- Closes the back of a robot's hollow head.
- Datum: the head's centreline; y to the rear, z up from the nod axis.
- Head body: ends at y = 12, 58 wide, from z = 7.5 to 84. Its sides slope in from z = 75 to a crown 37 wide.
- Four M3 x 30 screws go in from behind at (±19, 68) and (±23, 11.25), into threads that begin at y = 0 and are 4 long.
- A plate 3 thick at z = 16.75 carries the head. It slides in grooves in the body up to y = 11.8 and must not slide out; its tongue, 10 wide, runs on to y = 23.
- The turning servo's gear tower reaches z = 10 below the back edge, within 9 of an axis at y = 18.
- The display's lead, with its plug, leaves to the rear at about z = 26.
- 200 a year.

The tongue reaches y = 23, so the lid is a shallow shell whose outer face is at y = 26. Its back wall is 1.6 mm, which leaves 1.4 mm to the tongue. A 30 mm screw from that face also ends at y = -4, the full depth of the threads.

A tapered shell with bosses at 200 a year suits filament printing in PLA. It prints on its flat back with the open side up. The outline starts as the body's and narrows to 56 mm.

Four bosses of 7.4 mm carry the screws' clamping force to the body's end. Two blocks beside the side walls end at y = 12, 0.2 mm behind the carrying plate, and keep it in its grooves.

In the lower edge, an arch 20 mm wide and 3 mm high clears the gear tower by 0.5 mm as the head turns. A 14 x 7 mm slot passes the display's plug.

The part in FreeCAD (millimetres):

```python
"""Head lid. Back of the head"""

import FreeCAD as App
import Part
from FreeCAD import Vector
import math

SHEET = 3
M3_HOLE = 3.2
SERVO_TAB = 2.5
HORN_TOP = 14
HEAD_PLATE_Z = SERVO_TAB / 2 + HORN_TOP + SHEET / 2
HEAD_BOTTOM = 7.5
HEAD_WALL = 1.6
HEAD_WIDTH = 58
HEAD_HALF = 12
LID_Y = 26
HEAD_SECTIONS = {HEAD_HALF: (HEAD_WIDTH, 84, 37, 75),  # at each y: width, top, width of the crown, foot of the chamfer
                 LID_Y: (56, 85, 34, 75)}
HEAD_SCREWS, HEAD_BOSS = [(19, 68), (-19, 68), (23, 11.25), (-23, 11.25)], 3.7


def head_section(sizes, y, wall=0):
    """The head's outline; with a wall, that of the room inside, which is open below."""
    width, top, crown, foot = sizes
    bottom = HEAD_BOTTOM - (5 if wall else 0)
    right = [(width / 2 - wall, bottom), (width / 2 - wall, foot - 0.4 * wall), (crown / 2 - 0.4 * wall, top - wall)]
    points = [Vector(x, y, z) for x, z in right + [(-x, z) for x, z in right[::-1]]]
    radius = 4 - wall
    edges = []
    start = points[0]
    # Every corner but the two at the bottom is rounded
    for before, corner, after in zip(points, points[1:], points[2:]):
        to_before = (before - corner).normalize()
        to_after = (after - corner).normalize()
        half = to_before.getAngle(to_after) / 2
        reach = radius / math.tan(half)
        arc_start = corner + to_before * reach
        arc_middle = corner + (to_before + to_after).normalize() * (radius / math.sin(half) - radius)
        arc_end = corner + to_after * reach
        edges.append(Part.LineSegment(start, arc_start).toShape())
        edges.append(Part.Arc(arc_start, arc_middle, arc_end).toShape())
        start = arc_end
    edges.append(Part.LineSegment(start, points[-1]).toShape())
    edges.append(Part.LineSegment(points[-1], points[0]).toShape())
    return Part.Wire(edges)


def head_loft(front, back, wall=0, short=0):
    """The head between two of its sections; with a wall, the room inside, which stops so far short of the second."""
    sections = [head_section(HEAD_SECTIONS[front], front, wall),
                head_section(HEAD_SECTIONS[back], back - short, wall)]
    return Part.makeLoft(sections, True, True)


def head_end(y, thick):
    """The tapered shell that closes the head from the body's end to y, with its screw bosses and the head plate's stops."""
    shell = head_loft(HEAD_HALF, y).cut(head_loft(HEAD_HALF, y, HEAD_WALL + 0.2, thick))
    depth = y - HEAD_HALF - thick / 2
    stop_x = (HEAD_SECTIONS[y][0] - 4.5) / 2
    stops = [Part.makeBox(3.5, depth, 10, Vector(x - 3.5 / 2, HEAD_HALF, HEAD_PLATE_Z - 1.5 - 10 / 2))
             for x in (-stop_x, stop_x)]
    bosses = [Part.makeCylinder(HEAD_BOSS, depth, Vector(x, HEAD_HALF, z), Vector(0, 1, 0))
              for x, z in HEAD_SCREWS]
    return shell.multiFuse(stops + bosses).removeSplitter()


def slot(width, height, z):
    """A slot through the lid, centred at z."""
    r = height / 2
    s = width / 2 - r
    low_left, low_right = Vector(-s, LID_Y, z - r), Vector(s, LID_Y, z - r)
    high_left, high_right = Vector(-s, LID_Y, z + r), Vector(s, LID_Y, z + r)
    outline = Part.Wire([
        Part.LineSegment(low_left, low_right).toShape(),
        Part.Arc(low_right, Vector(s + r, LID_Y, z), high_right).toShape(),
        Part.LineSegment(high_right, high_left).toShape(),
        Part.Arc(high_left, Vector(-s - r, LID_Y, z), low_left).toShape(),
    ])
    return Part.Face(outline).extrude(Vector(0, HEAD_HALF - LID_Y, 0))


lid = head_end(LID_Y, HEAD_WALL)
cuts = [Part.makeCylinder(M3_HOLE / 2 + 0.1, LID_Y - HEAD_HALF, Vector(x, HEAD_HALF, z), Vector(0, 1, 0))
        for x, z in HEAD_SCREWS]
# Way out for the display's lead
cuts.append(slot(14, 7, HEAD_PLATE_Z + 9))
# The pan servo's gear tower passes under an arch
cuts.append(slot(20, 6, HEAD_BOTTOM))
lid = lid.cut(cuts).removeSplitter()

result = lid
Part.show(result)
```
